- Closes the wiring side of a five-pole 400 V socket, backs its contacts and guides cores in.
- Datum: socket axis; y forward from the outer wiring face; angles clockwise from the top, seen from behind.
- Contact tails start at y 2.5 on a 30.3 mm circle: earth 10.8 mm across at 180°, four of 8.8 mm at ±36° and ±108°.
- Wire bores open 7.2 mm wide at earth and 6.2 mm elsewhere; the latter lie 0.85 mm off centre, away from their screws.
- Clamp screws at y 6.5, heads 6.2 mm, face 0° (earth), ±24° and ±47°. A driver must reach all from above.
- Housing tubes 12 mm across (earth 14 mm) enclose the tails from y 4.1, slotted for the screws. Between the upper two the housing leaves a gap about 9 mm wide, up to y 12.9.
- Fixing: 3.5 mm screws at radius 20.5 mm; housing bosses end at y 16 (0°) and y 3.5 (144°).
- Must pass a 62 mm opening.
- Each contact pushes back with 30 N. Stray strands must not reach the next pole.
- 50,000 yearly; flame-retardant, for 100 °C.

Reaching the earth screw decides the layout. Its driver must pass between the two upper tails, which are 9.0 mm apart. A channel 6.7 mm wide with 1 mm walls measures 8.7 mm outside and still passes the 6.2 mm head. The upper fixing screw sits below the channel's floor, clear of the driver.

Flame-retardant PA6 insulates, and a straight-pull injection mould forms the whole part because every wall and hole runs along the axis.

The disc is 2.4 mm thick and 52.8 mm across. Pockets 0.2 mm wider than the tails centre them. The countersunk wire entries are 5.6 mm (earth 6.6 mm), 0.6 mm smaller than the bores behind, so strands meet no ledge.

Barriers 1.8 mm thick separate the side poles. A rib along the lower rim stiffens the disc where the contacts push far from a screw; the neutral side remains the most flexible.

CAD program (build123d, mm):

```python
"""Insert."""

from math import cos, radians, sin, tan
from build123d import *

DRAFT = 0.6
WALL = 2.0
CONTACT_CIRCLE = 30.3
PHASE_PIN, EARTH_PIN = 6.0, 8.0
MOUTH_Y, PLUG_DEPTH = 71.5, 45.2
FLOOR_Y = MOUTH_Y - PLUG_DEPTH
FIXING_R, FIXINGS = 20.5, [(0, 14.0), (144, 1.5)]  # clock angle, y under the screw's head
DISC_R, DISC_T = 26.4, 2.4
CHANNEL_W, CHANNEL_WALL, CHANNEL_DEEP, CHANNEL_END = 6.7, 1.0, 11.0, 12.7
CHANNEL_Z, WALLS_Z = -8.0, -4.0
BARRIER_AT, BARRIER_RISE, BARRIER_L, BARRIER_T = (3.1, -0.5), 27.0, 23.3, 1.8
RIM_RIB_R, RIM_RIB_T, RIM_RIB_FROM, RIM_RIB_TO = 25.3, 1.6, 138, 262  # stiffens the disc under earth and neutral
TOWER_D, TOWER_H, HEAD_ROOM_D, CLEAR_D = 10.4, 1.8, 7.7, 3.9
PAD_L, PAD_W, PAD_DEEP, PAD_OFF = 8.4, 4.8, 0.3, 7.3
POCKET_Y, POCKET_PLAY, POCKET_LEAD = 4.0, 0.2, 0.6  # a pocket centres each sleeve's tail on its wire entry
TAIL_Y = 2.5
END_FLOAT = 0.4


class Contact:
    """Sizes of a sleeve and of its tube, from the plug's pin."""

    def __init__(self, pin, length, entry, bore_offset, band_t, band_preload):
        self.length, self.entry, self.wire_mouth = length, entry, entry + 0.6
        self.bore_offset = bore_offset  # away from the screw, to give it 3 mm of thread
        self.band_t, self.band_preload = band_t, band_preload  # the band closes the fingers on the IEC 60309-2 gauge, 0.2 under the pin
        self.tail, self.fingers, self.groove, self.nose = pin + 2.8, pin + 2.4, pin + 2.4 - 2 * band_t, pin + 1.4
        self.throat, self.relief, self.lip = pin - 0.05, pin + 0.2, pin + 0.8
        self.depth = TAIL_Y + length - FLOOR_Y + 1.5
        self.slit = self.depth - 1
        self.lip_y = TAIL_Y + length + END_FLOAT
        self.tube_bore, self.tube = pin + 4, pin + 6


PHASE = Contact(PHASE_PIN, length=46.0, entry=5.6, bore_offset=0.85, band_t=0.3, band_preload=20.0)
EARTH = Contact(EARTH_PIN, length=54.0, entry=6.6, bore_offset=0, band_t=0.4, band_preload=19.0)  # longer: makes first, breaks last


def clock(r, angle):
    """x and z at a clock angle."""
    return Vector(r * sin(radians(angle)), r * cos(radians(angle)))


POLES = [(kind, clock(CONTACT_CIRCLE / 2, 180 - 72 * k), facing)
         for k, (kind, facing) in enumerate([(EARTH, 0), (PHASE, 47), (PHASE, 24), (PHASE, -24), (PHASE, -47)])]


def station(y):
    """The plane across the axis at y; it looks to the rear."""
    return Plane.XZ.offset(-y)


def drafted(outline, start, end, draft=DRAFT):
    """An outline drawn along the axis; it shrinks toward the end, or grows with a negative draft."""
    prisms = [Solid.extrude(station(start) * face, (0, end - start, 0)) for face in outline.faces()]
    neutral = Plane((0, start, 0), z_dir=(0, end - start, 0))
    return [prism.draft(prism.faces().filter_by(Axis.Y, reverse=True), neutral, draft) for prism in prisms]


def peg(at, d, start, end, draft=DRAFT):
    """A round boss or core pin along the axis, d across at its start."""
    plane = Plane((at.X, start, at.Y), z_dir=(0, end - start, 0))
    return Solid.make_cone(d / 2, d / 2 - abs(end - start) * tan(radians(draft)), abs(end - start), plane)


AXIS = Vector(0, 0)

with BuildPart() as insert:
    add(peg(AXIS, 2 * DISC_R, DISC_T, 0, 2))
    fillet(insert.edges().sort_by(Axis.Y)[0], 0.6)
    for kind, at, _ in POLES:
        add(peg(at, kind.tube, DISC_T, POCKET_Y))
        add(peg(at, kind.tail + POCKET_PLAY, DISC_T, POCKET_Y, -DRAFT), mode=Mode.SUBTRACT)
        add(peg(at, kind.tail + POCKET_PLAY, POCKET_Y - POCKET_LEAD, POCKET_Y, -45), mode=Mode.SUBTRACT)
    with BuildSketch(mode=Mode.PRIVATE) as walls:
        with Locations((0, WALLS_Z)):  # channel for the driver, down to the earth screw
            Rectangle(CHANNEL_W + 2 * CHANNEL_WALL, DISC_R - 0.4 - WALLS_Z, align=(Align.CENTER, Align.MIN))
        for side in (1, -1):  # barriers between the side poles
            with Locations(Pos(side * BARRIER_AT[0], BARRIER_AT[1]) * Rot(Z=side * (BARRIER_RISE - 90))):
                RectangleRounded(BARRIER_T, BARRIER_L, 0.4, align=(Align.CENTER, Align.MIN))
    with BuildSketch(mode=Mode.PRIVATE) as ribs:
        Circle(RIM_RIB_R + RIM_RIB_T / 2)
        Circle(RIM_RIB_R - RIM_RIB_T / 2, mode=Mode.SUBTRACT)
        Polygon(AXIS, *(clock(2 * DISC_R, a) for a in (RIM_RIB_TO, 200, RIM_RIB_FROM)), align=None, mode=Mode.INTERSECT)
        with Locations(Rot(Z=144) * Pos(0.8, RIM_RIB_R)):  # the barrier between neutral and earth ties rim to channel
            Rectangle(RIM_RIB_T, 21.5, align=(Align.CENTER, Align.MAX))
    for outline in (walls, ribs):
        add(drafted(outline.sketch, DISC_T, CHANNEL_END))
    leading = [insert.edges().sort_by_distance((at.X, CHANNEL_END, at.Y))[0] for _, at, _ in POLES[2:4]]
    fillet(leading, POCKET_LEAD)  # the channel slips in between the tails of L2 and L3
    (deep, deep_seat), (shallow, shallow_seat) = [(clock(FIXING_R, angle), seat) for angle, seat in FIXINGS]
    add(peg(deep, TOWER_D, DISC_T, deep_seat + WALL))
    add(peg(shallow, TOWER_D - 1, DISC_T, shallow_seat + WALL))
    add(peg(shallow, TOWER_D, 0, -TOWER_H, 5))
    rims = insert.edges().filter_by(GeomType.CIRCLE).filter_by(lambda e: e.center().Y < 0.01 and e.radius < TOWER_D)
    fillet(rims, 0.5)
    with BuildSketch(mode=Mode.PRIVATE) as channel, Locations((0, CHANNEL_Z)):
        Rectangle(CHANNEL_W, 2 * DISC_R, align=(Align.CENTER, Align.MIN))
    add(drafted(channel.sketch, 0, CHANNEL_DEEP), mode=Mode.SUBTRACT)
    for angle, seat in FIXINGS:
        add(peg(clock(FIXING_R, angle), HEAD_ROOM_D, -TOWER_H, seat), mode=Mode.SUBTRACT)
        add(peg(clock(FIXING_R, angle), CLEAR_D, seat, seat + WALL), mode=Mode.SUBTRACT)
    for kind, at, facing in POLES:  # wire entry and marking field
        entry = at - clock(kind.bore_offset, facing)
        with Locations(station(0) * Pos(entry)):
            CounterSinkHole(kind.entry / 2, kind.entry / 2 + 0.4, DISC_T, 90)
        with BuildSketch(station(0)), Locations(entry + clock(PAD_OFF if kind is PHASE else -PAD_OFF, facing)):
            RectangleRounded(PAD_L, PAD_W, 0.8, rotation=-facing)
        extrude(amount=-PAD_DEEP, mode=Mode.SUBTRACT)

result = insert.part
```
